- The outer of two nested U brackets that hold a stage spotlight. Folded together they hang it from a truss; spread, they are its floor stand.
- Datum: the tilt axis and the lamp's middle plane.
- Pivots: M8 each side, with a 24 mm friction washer against the bracket's inner face, 118 mm from the middle plane.
- The inner bracket, 32 mm wide, must fold inside. Its outer faces are at 116 mm by the pivot and step out to 121 mm from 38 mm below it. Its crossbar's underside is 244 mm below the pivot.
- A truss clamp's M10 bolt holds this bracket's crossbar at the middle. Its head and washer, 8.4 mm high, lie between the two crossbars.
- On the floor this bracket leans 33 degrees, with the pivot about 225 mm up.
- Load: 220 N hanging from the M10 bolt, without lasting bend.
- Dry rooms, in view; 4,000 a year.

The crossbar sets the section. Acting as a frame pinned at the pivots, it sees about 0.176 × 220 N × 250 mm = 9.7 N m at the clamp hole. Flat bar of 32 × 4 mm in 5052-H32 has 57 mm³ left beside a 10.5 mm hole, so 169 MPa against a yield of about 193 MPa.

Bar stock needs only cropping, piercing and bending, then anodising. The corners have a 6 mm inside radius, 1.5 times the thickness.

The leg is 258 mm long. That puts the crossbar's inner face at 254 mm, 10 mm from the inner bracket's, and leaves 1.6 mm over the bolt head. Leaning 33 degrees, it sets the pivot at 258 cos 33° + 16 sin 33° = 225 mm.

Straight legs at 118 mm would run 3 mm into the inner bracket's legs at 121 mm. So each leg steps out 5 mm between 18 and 38 mm below the pivot, which leaves 2 mm between the brackets. The ends are rounded, and the pivot holes are 8.5 mm.

The model, in CadQuery:

```python
"""Outer bracket."""

import cadquery as cq

STRIP_W, STRIP_T, STRIP_R, LEG_END, LEG_END_R = 32, 4, 6, 18, 20
OUTER_LEG = 258
CRANK, CRANK_START, CRANK_END = 5, 18, 38  # the legs step out from their eyes, gently enough to pass each other
PIVOT_HOLE, CLAMP_HOLE = 8.5, 10.5  # for M8, and for a truss clamp's M10 bolt, whose head and washer lie between the folded crossbars
CROWN_X = 110
FRICTION_T = 2
INNER_X = CROWN_X + FRICTION_T + STRIP_T
OUTER_X = INNER_X + FRICTION_T + STRIP_T


def bent(points, thick, radius, width):
    """A closed band of bent strip whose middle runs through the points."""
    line = cq.Wire.makePolygon([cq.Vector(0, y, z) for y, z in points], close=True)
    middle = line.fillet2D(radius + thick / 2, line.Vertices())

    def filled(offset):
        return cq.Workplane("YZ").add(middle).toPending().offset2D(offset).extrude(width / 2, both=True)

    return filled(thick / 2).cut(filled(-thick / 2))


def bracket_line(half, leg):
    eye, out = half - STRIP_T / 2, half - STRIP_T / 2 + CRANK
    top = LEG_END + LEG_END_R  # the band closes above the legs, where the side profile trims it off
    side = [(out, STRIP_T / 2 - leg), (out, -CRANK_END), (eye, -CRANK_START), (eye, top)]
    return [(-x, y) for x, y in side[::-1]] + side


half = OUTER_X
leg = OUTER_LEG

# legs with rounded ends and pivot holes, seen from the side
profile = (
    cq.Workplane("XZ")
    .moveTo(-LEG_END_R, -leg)
    .lineTo(LEG_END_R, -leg)
    .lineTo(LEG_END_R, LEG_END - LEG_END_R)
    .threePointArc((0, LEG_END), (-LEG_END_R, LEG_END - LEG_END_R))
    .close()
    .moveTo(0, 0)
    .circle(PIVOT_HOLE / 2)
    .extrude(2 * half, both=True)
)

clamp_hole = cq.Workplane("XY").circle(CLAMP_HOLE / 2).extrude(-leg - STRIP_T)

result = (
    bent(bracket_line(half, leg), STRIP_T, STRIP_R, STRIP_W)
    .intersect(profile)
    .cut(clamp_hole)
)
```
